Inside the pressure hull of an underwater vehicle, this part stiffens the wall and carries the rail that a battery drawer runs on. Sizes are from the hull's axis.

- The hull is a 6061 tube with a 16 mm wall. Its bore is 502 mm and is left as drawn.
- The sea presses on it with 3.5 MPa.
- The rail's flat underside lies 172 mm below the axis, and has two M6 screws 56 mm apart. It loads one part with up to 2 kN down or 0.6 kN up.
- Screws with 13 mm heads pass through lengthwise on a 222 mm radius, every 30°, the first 15° from the top.
- A leak probe needs two M3 threads, 202 mm below the axis and 28 mm apart.
- Cable guides need M4 threads at 237 mm radius, 30° either side of the top.
- Seventy are needed a year.

The part must become one with the wall, so it is a ring of the same 6061, laser-cut from 20 mm plate and welded in. Drilling and tapping follow the cut.

The tube's bore is not machined. The ring is therefore 0.2 mm smaller all round, and has a 16 mm gap at the top. It can be spread until it touches, and the gap is then welded shut.

Its inner radius is 230 mm. The passing screw heads reach 228.5 mm, so they clear it by 1.5 mm.

At the bottom a pedestal rises to 172 mm below the axis, with two M6 threads 16 mm deep for the rail. It is 90 mm wide because the lowest screws stand 57 mm either side of the middle. Its 10 mm corner radii just clear their heads. The probe's threads are in the pedestal's face, and the M4 threads go through the ring.

The model, in CadQuery:

```python
"""Rib. The origin is on the hull's axis, in one face of the ring; x points up, and z along the hull."""

import cadquery as cq

PITCH = {3: 0.5, 4: 0.7, 5: 0.8, 6: 1, 8: 1.25, 10: 1.5, 12: 1.75}
RIB_THREAD = 16
PROBE_THREAD = 8
HULL_R = 267
WALL = 16
WELD_GAP = 0.2
RIB_R, RIB_T, PEDESTAL_W = 230, 20, 90  # the joint screws pass inside the ribs
RIB_FIT_R, RIB_SPLIT = HULL_R - WALL - WELD_GAP, 16  # a section's ribs go in on one jig bar, are spread against the raw bore and welded shut, within 1 of their places
KEEL_X = -162
KEEL_T = 10
KEEL_BOLT_Y = 28
LANE_CLOCK = 30
HARNESS_HOLE_R = RIB_R + 7

SIDES = (-1, 1)
RIB_HOLES = [(s * KEEL_BOLT_Y, 0) for s in SIDES]
PROBE_AT, PROBE_HOLES = (-218, 0, RIB_T), [(16, -14), (16, 14)]


def bore(body, plane, places, d, depth):
    return body.copyWorkplane(plane).pushPoints(places).hole(d, depth)


def tap(body, plane, places, d, depth):
    """A blind thread, drilled three pitches deeper."""
    body = bore(body, plane, places, d, depth)
    return bore(body, plane, places, d - PITCH[d], depth + 3 * PITCH[d])


def rib_blank():
    pedestal = cq.Workplane("XY", origin=(KEEL_X - KEEL_T, 0, 0)).box(
        65, PEDESTAL_W, RIB_T, centered=(False, True, False)
    ).translate((-65, 0, 0))
    split = cq.Workplane("XY").box(HULL_R, RIB_SPLIT, RIB_T, centered=(False, True, False))
    return (
        cq.Workplane("XY")
        .circle(RIB_FIT_R)
        .circle(RIB_R)
        .extrude(RIB_T)
        .union(pedestal)
        .edges("|Z")
        .filter(lambda e: abs(e.Center().y) > 1 and e.Center().x < KEEL_X - 2 * KEEL_T)
        .fillet(10)
        .cut(split)
    )


rib = rib_blank()
rib = tap(rib, cq.Workplane("YZ", origin=(KEEL_X - KEEL_T, 0, RIB_T / 2)), RIB_HOLES, 6, RIB_THREAD)
rib = tap(rib, cq.Workplane("XY", origin=PROBE_AT), PROBE_HOLES, 3, PROBE_THREAD)
rib = (
    rib.copyWorkplane(cq.Workplane("XY", origin=(0, 0, RIB_T)))
    .polarArray(HARNESS_HOLE_R, -LANE_CLOCK, 2 * LANE_CLOCK, 2)
    .hole(4, RIB_T)
)

result = rib
```
